A cable hose leaves the rail on a robot's upper arm and needs one more holder round the side of the arm, from which it can hang free; a snag may pull there with 50 N in any direction. Taking the underside of the 4 mm rail as zero, the arm's axis runs 64 mm below its centre line and the arm is up to 99 mm thick at this place; the rail has two 4.5 mm holes 38 mm apart across its 48 mm width. The holder's foot is 13 × 48 mm with two M3 screws 40 mm apart, and it must face sideways, level with the arm's axis and 62 mm from it, with the hose's centre 20 mm further out; 1,000 are made a year for indoor use.

The holder has to sit a quarter turn round the arm from the rail, so a single strip does the job: 5052-H32, 20 × 4 mm, cut flat, rolled once and tapped. This alloy bends well and needs no mould.

- The strip lies under the rail and takes two M4 screws from above. At 4 mm thick it gives them one diameter of thread, so no nuts are needed in the narrow gap over the arm.
- It is rolled to 34 mm inside. A sharp corner would stand 89 mm from the arm's axis; the round one stands about 73 mm.
- The leg is flat from 38 mm below the rail to its end at 90 mm. The holder's foot, from 40 to 88 mm, lies wholly on the flat.
- About 8.5 mm stays free between leg and arm.
- The hose's centre lies 63 mm beside and 64 mm below the nearer M4 hole, so a 50 N pull has a lever of up to 90 mm. The section there is 16 × 4² / 6 = 43 mm³, so the stress is about 105 MPa, still under the alloy's yield.

The part in CadQuery (millimetres):

```python
"""Conduit bracket. A strip under the upper arm's rail, rolled a quarter round the arm; x runs along the rail from its middle, z up from its underside"""

import cadquery as cq

UPPER_WAIST_D = 90
CLAMP_RISE = 19
RAIL = (176, 48, 4)
HOLDER = (13, 48, 40)
HOLDER_SCREW_SPAN = 40
RAIL_SCREW_SPAN = 38
ELBOW_HOLDER_R = 62  # from the arm's axis to the holder's foot
BRACKET_W, BRACKET_T, BRACKET_R, BRACKET_X = 20, 4, 34, 60

BRACKET_DROP = UPPER_WAIST_D / 2 + CLAMP_RISE  # from the rail to the upper arm's axis
BRACKET_END = BRACKET_DROP + HOLDER[1] / 2 + 2

outer, inner = [(-ELBOW_HOLDER_R + inset, -inset) for inset in (0, BRACKET_T)]
bend_y = inner[0] + BRACKET_R
bend_z = inner[1] - BRACKET_R

part = (
    cq.Workplane("YZ", origin=(BRACKET_X, 0, 0))
    .moveTo(RAIL[1] / 2, 0)
    .lineTo(bend_y, outer[1])
    .tangentArcPoint((outer[0], bend_z), relative=False)
    .lineTo(outer[0], -BRACKET_END)
    .lineTo(inner[0], -BRACKET_END)
    .lineTo(inner[0], bend_z)
    .tangentArcPoint((bend_y, inner[1]), relative=False)
    .lineTo(RAIL[1] / 2, -BRACKET_T)
    .close()
    .extrude(BRACKET_W / 2, both=True)
)

rail_screws = (
    cq.Workplane("XY", origin=(BRACKET_X, 0, 0))
    .pushPoints([(0, RAIL_SCREW_SPAN / 2), (0, -RAIL_SCREW_SPAN / 2)])
    .circle(4 / 2)
    .extrude(-BRACKET_T)
)
holder_screws = (
    cq.Workplane("XZ", origin=(BRACKET_X, -ELBOW_HOLDER_R, -BRACKET_DROP))
    .pushPoints([(0, HOLDER_SCREW_SPAN / 2), (0, -HOLDER_SCREW_SPAN / 2)])
    .circle(3 / 2)
    .extrude(-BRACKET_T)
)

result = part.cut(rail_screws).cut(holder_screws)
```
